Each of a surgical robot's four drive modules slides on a small rail. You design the link between rail carriage, feed screw and module. Datum: the carriage's top face and its centre; "behind" is along the rail.

The carriage has four M3 threads at ±8 along and ±7.5 across. An 8 mm ball screw runs lengthwise, 9 mm above the face. Its nut has a body 14 mm across and 16 long; the flange seats 58 mm behind the centre, with M3 screws 10.5 mm to each side. The module's flat underside lies 20 mm above the face, from 11 mm behind the centre backwards. It has M3 threads ±10 across, at 41.5 and 48 mm behind.

Peak feed force is 160 N. The front face, 20 mm ahead of the centre, is the travel stop. Make it light, as it moves with the module. 160 a year.

Three neighbours sit within 20 mm of height, so the screw has to run through the piece. It is milled from 6061 aluminium bar, 78 mm long and 27 wide.

The rear is 20 mm high and carries the module. The front, over the carriage, is only 15 mm, so that M3 × 18 screws reach the carriage from above. A 9 mm bore runs the whole length and clears the 8 mm screw by 0.5 all round. At the back it widens to 14.1 mm for 17 mm, which takes the nut's body, and two M3 threads hold the flange.

Walls are thin but lightly loaded: 1.5 mm over the bore in front and 1.95 mm under the nut. The module's screws come from below, behind the carriage, and their holes pass the nut's bore with 1.25 mm between. The feed force enters at the nut's flange: forward it bears straight on the rear face, and backward it pulls on the two M3 screws, with 80 N each at the peak, which is little for them.

The model, in FreeCAD:

```python
"""Saddle. x points up from the carriage to the module, y across, and z back along the rail; the centre of the carriage's top face lies at (-66, 0, 201)."""

import FreeCAD as App
import Part
from FreeCAD import Vector

BAND_FRONT = 212
BAND_FLAT = -46
FEED_SCREW_X = -57
CARRIAGE_TOP = -66
SADDLE_FRONT = 181
SADDLE_BACK = 259
CARRIAGE_Z = 201
X, Y, Z = Vector(1, 0, 0), Vector(0, 1, 0), Vector(0, 0, 1)
PITCHES = {2: 0.4, 2.5: 0.45, 3: 0.5, 4: 0.7, 5: 0.8, 6: 1, 8: 1.25, 10: 1.5, 12: 1.75, 16: 2}
CLEARANCE = {2: 2.4, 2.5: 2.9, 3: 3.4, 4: 4.5, 5: 5.5, 6: 6.6, 8: 9, 10: 11}


def prism(low, high, points):
    """Extrudes a profile (x, z) along y."""
    corners = [Vector(x, low, z) for x, z in points]
    return Part.Face(Part.makePolygon(corners + corners[:1])).extrude(Y * (high - low))


def holes(shape, d, depth, points, way):
    """Drills from each point, along way."""
    for p in points:
        shape = shape.cut(Part.makeCylinder(d / 2, depth, p, way))
    return shape


def tapped(shape, m, depth, points, way):
    """Blind threads, with the tap drill two pitches deeper."""
    shape = holes(shape, m, depth, points, way)
    return holes(shape, round((m - PITCHES[m]) * 20) / 20, depth + 2 * PITCHES[m], points, way)


FEED_CARRIAGE_THREADS = [Vector(CARRIAGE_TOP, y, CARRIAGE_Z + z) for z in (-8, 8) for y in (-7.5, 7.5)]
SADDLE_LOW_TOP = -51
FEED_NUT = Vector(FEED_SCREW_X, 0, SADDLE_BACK)
FEED_NUT_BOLTS = [FEED_NUT + Vector(0, y, 0) for y in (-10.5, 10.5)]
STATOR_BOLTS = [Vector(CARRIAGE_TOP, y, z) for y in (-10, 10) for z in (242.5, 249)]

saddle = prism(-13.5, 13.5, [(CARRIAGE_TOP, SADDLE_FRONT), (SADDLE_LOW_TOP, SADDLE_FRONT), (SADDLE_LOW_TOP, BAND_FRONT), (BAND_FLAT, BAND_FRONT), (BAND_FLAT, SADDLE_BACK), (CARRIAGE_TOP, SADDLE_BACK)])
saddle = holes(saddle, 9, SADDLE_BACK - SADDLE_FRONT, [FEED_NUT], -Z)
saddle = holes(saddle, 14.1, 17, [FEED_NUT], -Z)
saddle = tapped(saddle, 3, 6, FEED_NUT_BOLTS, -Z)
saddle = holes(saddle, CLEARANCE[3], SADDLE_LOW_TOP - CARRIAGE_TOP, FEED_CARRIAGE_THREADS, X)
saddle = holes(saddle, CLEARANCE[3], BAND_FLAT - CARRIAGE_TOP, STATOR_BOLTS, X)

result = saddle
Part.show(result)
```
